This piece links a pocket compass to its carrying clip, and must go on without tools that open either of them. On the compass it passes through a 5.0 mm hole in a tab 3 mm thick, whose outer edge is 4.0 from the hole's centre. On the clip it passes through an eye of 7.1 bore, 10.6 outside and 3.0 thick. Both should swing freely on it. It bears a pull of 50 N, outdoors, and hangs about 28 mm from the pivot of the compass needle, so it should be only weakly magnetic at most. One per compass makes 100,000 a year.

Both eyes are closed, so the link has to be wound through them. A coil of nearly two turns does this and needs no joint. It is 12.5 outside, in 0.9 wire. The 10.7 inside leaves plenty of room round the tab's edge and the clip's eye, and the two turns, 1.85 together, move easily in the 5.0 hole.

Stainless spring steel 301 resists rain and closes again after winding. Hard-drawn, it is slightly magnetic, so its effect on the needle has to be tested.

The coil has an even pitch of 0.95, which leaves the turns 0.05 apart with no kink. At 1.95 turns there is a short stretch with a single wire. A pull just there is the worst case: it gives way at an estimated 67 N, still above 50.

CAD program (CadQuery, mm):

```python
"""Split ring."""

import cadquery as cq

RING_D, WIRE_D, RING_TURNS = 12.5, 0.9, 1.95
RING_PITCH = WIRE_D + 0.05  # an even coil with no kink

coil = cq.Wire.makeHelix(
    RING_PITCH,
    RING_PITCH * RING_TURNS,
    (RING_D - WIRE_D) / 2,
    center=cq.Vector(0, 0, -RING_PITCH * RING_TURNS / 2),
)

result = (
    cq.Workplane(cq.Plane(origin=coil.positionAt(0), xDir=(1, 0, 0), normal=coil.tangentAt(0)))
    .circle(WIRE_D / 2)
    .sweep(cq.Workplane(obj=coil), isFrenet=True)
)
```
